The dose of a hand pump is set by where this part is locked in the sliding housing: on the upstroke its top meets a fixed ring, which pushes back with up to 50 N. Taking radii from the pump's axis and sideways sizes from the centre of the housing's 4 mm wide slot, the ring's underside spans radii of 20.15 to 23.4 mm round a guard tube of 20 mm radius; a toothed track at radii of 23.9 to 26.5 mm has a 1.25 mm pitch, tips 2.05 mm and roots 2.85 mm to the left, upper flanks undercut 8°, and end walls 140.25 mm apart that must allow 125.25 mm of travel. A 1.6 mm shift to the right must free it, by a knob fixed on for good outside the slot at radii of 30 to 34 mm; it stays dry, is autoclaved at 121 °C, and 8,000 are needed yearly.

Small teeth take the whole stop load, so the material is PP with 30% glass, moulded along the stem.

The end walls and the travel leave a rack 15 mm high, which holds twelve teeth, 0.8 mm deep. Each is 0.63 mm thick at its root and 1.7 mm wide, so 50 N gives 50 / (12 × 0.63 × 1.7) = 3.9 MPa in shear. The lower flanks bear the load and are undercut 8° like the track's, so the load pulls the teeth into mesh. Bevelled tips help them find their gaps.

Behind the rack a plate, 12 mm wide and 16 mm high, reaches in to a radius of 20.4 mm. It overlaps the ring by 3 mm; its inner face is hollowed to follow the tube, and clears the guard by 0.4 mm at the middle and 0.28 mm at the closer edge.

The stem is 2.4 mm wide in the 4 mm slot, which leaves exactly the 1.6 mm of unlocking. It is 7 mm high, and from a radius of 29.9 mm it steps down to 2.0 × 6.6 mm, where the knob is welded on.

The model, in CadQuery:

```python
"""Stop segment."""

import cadquery as cq

GUARD_D = 40
OVAL_Y = 28
SLOT_W = 4
TOOTH_PITCH, TOOTH_DEPTH, TRACK_Y, UNLOCK = 1.25, 0.8, 23.9, 1.6  # 1 mL a tooth
RACK_H = 15  # the track's end walls stand 140.25 apart, and the travel takes 125.25
SEGMENT_H, STEM_T, STEM_H, STEM_END = 16, SLOT_W - UNLOCK, 7, 33.6
RUNNER_Y = OVAL_Y + 0.1  # the runner is a detent plate between the housing and the knob
RUNNER_T = 1.6
STEM_STEP, STEM_LESS = RUNNER_Y + RUNNER_T + 0.2, 0.4  # the knob is welded on up to this step, which clears the runner by 0.2


def front(y, x=0):
    """The upright plane that lies y before the housing's axis."""
    return cq.Workplane("XZ", origin=(x, -y, 0))


def tooth(x, z, way):
    """The loaded flank, the track's upper and the segment's lower, is undercut 8 degrees: a pull on the stop draws the teeth together."""
    loaded = [(0, 0.19), (TOOTH_DEPTH - 0.15, 0.28), (TOOTH_DEPTH, 0.15)]  # the bevelled tip finds its gap even when the rack stands 0.25 too low
    free = [(0, 0.44), (TOOTH_DEPTH - 0.2, 0.23), (TOOTH_DEPTH, 0.05)]
    lower, upper = (free, loaded) if way > 0 else (loaded, free)
    return [(x + way * u, z - v) for u, v in lower] + [(x + way * u, z + v) for u, v in reversed(upper)]


back, edge, end = TRACK_Y, -SLOT_W / 2, RACK_H / 2
segment = (
    cq.Workplane("ZX", origin=(-UNLOCK / 2, -back, 0))
    .rect(SEGMENT_H, 12)
    .extrude(5, taper=1)
)
guard = (
    cq.Workplane("XY", origin=(-UNLOCK / 2, 2.6, 0))
    .circle(GUARD_D / 2 + 3)
    .extrude(SEGMENT_H, both=True)
)
teeth = [p for k in range(12) for p in tooth(edge, (k - 5.5) * TOOTH_PITCH, -1)]
rack = (
    front(back)
    .polyline([(edge, -end), *teeth, (edge, end), (edge + STEM_T, end), (edge + STEM_T, -end)])
    .close()
    .extrude(1.7)
)
stem = (
    front(back, -UNLOCK / 2)
    .rect(STEM_T, STEM_H)
    .workplane(offset=STEM_STEP - back)
    .rect(STEM_T - 0.16, STEM_H - 0.16)
    .loft()
)
stem_end = (
    front(STEM_STEP, -UNLOCK / 2)
    .rect(STEM_T - STEM_LESS, STEM_H - STEM_LESS)
    .extrude(STEM_END - STEM_STEP)
)

result = segment.cut(guard).union(rack).union(stem).union(stem_end)
```
